Each track unit of our forestry mulcher rocks about a pivot and must stop at 10° either way. A round peg of structural steel S355, 80 mm in diameter, then comes up against the bracket above it, which is of the same steel. We need the piece that takes the blow.

Measured from the pivot axis, the bracket's downward-facing ledge is 225.6 mm up. It is 40 mm wide and flat from 262 to 400 mm out. At 10° the top of the peg is 205.6 mm up and 352 mm out, and it lies across the full width of the ledge. The load is 87 kN, repeated on every stump, in mud and grit. 320 a year.

The peg must stop 20 mm below the ledge, so the pad is 20 mm thick. What remains to settle is its hardness and length.

A round peg on a flat pad touches along a 40 mm line. With 87 kN and a 40 mm peg radius, the contact pressure is 0.418 × √(87,000 × 210,000 / (40 × 40)) = 1,400 MPa. Structural steel starts to yield under such a line at roughly 600 MPa and would be dented. Wear steel of 450 HB stands about 2,000 MPa, so any flat forms on the peg. From the blows alone that flat stays small: S355 this thick yields at 325 MPa, so it grows to 87,000 / (40 × 325) = 7 mm wide and 0.14 mm deep, which lets the unit rock 0.02° further. A dent in a pad of S355 would be no deeper, so it is the grit that decides: it wears steel of 450 HB more slowly than S355, which has about 160 HB. The peg stays exposed to it, and each millimetre worn off its top lets the unit rock 0.16° further, so its flat must be checked in service.

The pad is as wide as the ledge, 40 mm. It is 95 mm long and centred within a millimetre of the contact line, so about 47 mm of steel lies on each side of it. The corners are rounded by 8 mm, 2 mm more than the bevel above them, so that the weld can run round them. It is laser-cut from plate and needs no machining beyond that bevel. The pad lies flush with the ledge along both sides and at its outer end, so with square edges a fillet weld would find a shelf only at the inner end. The upper edges therefore have a 6 mm bevel at 45° to take the weld. The inner end has it too, so that the pad fits either way round. The bevel leaves 28 mm of the pad's width against the ledge. Through 20 mm of steel the load spreads over about 40 mm of the pad's length, so it presses on the ledge with 87,000 / (28 × 40) = 78 MPa, which S355 bears easily.

CAD program (build123d, mm):

```python
"""Stop pad, centred on the origin: x runs across the ledge, y outward from the pivot and z up.
Its centre lies 352.5 out from the pivot axis and 215.6 above it."""

from build123d import *

def window(u0, u1, v0, v1, r):
    return [(u0, v0, r), (u1, v0, r), (u1, v1, r), (u0, v1, r)]


def both(half):
    return (-half, half)


CUT = Mode.SUBTRACT
PAD_T = 20
PAD_Y = (305, 400)
HANGER_T = 40
PAD_BEVEL = 6  # takes the weld where the pad is flush with the ledge
PAD_CORNER = 8  # more than the bevel, which runs round it


def contour(points):
    """A face through (u, v) corners; a third number rounds that corner."""
    with BuildSketch() as sketch:
        Polygon(*[p[:2] for p in points], align=None)
        for u, v, *radius in points:
            if radius and radius[0]:
                fillet(sketch.vertices().sort_by_distance((u, v, 0))[0], radius[0])
    return sketch.sketch


plane = Plane.XY
t = PAD_T
outline = window(*both(HANGER_T / 2), *both((PAD_Y[1] - PAD_Y[0]) / 2), PAD_CORNER)
holes = ()
windows = ()

with BuildPart() as part:
    with BuildSketch(plane):
        add(contour(outline) if isinstance(outline, (list, tuple)) else outline)
        for d in {hole[2] for hole in holes}:
            with Locations(*[hole[:2] for hole in holes if hole[2] == d]):
                Circle(d / 2, mode=CUT)
        for opening in windows:
            add(contour(opening) if isinstance(opening, (list, tuple)) else opening, mode=CUT)
    extrude(amount=t / 2, both=True)
    chamfer(part.edges().group_by(Axis.Z)[-1], PAD_BEVEL)

result = part.part
```
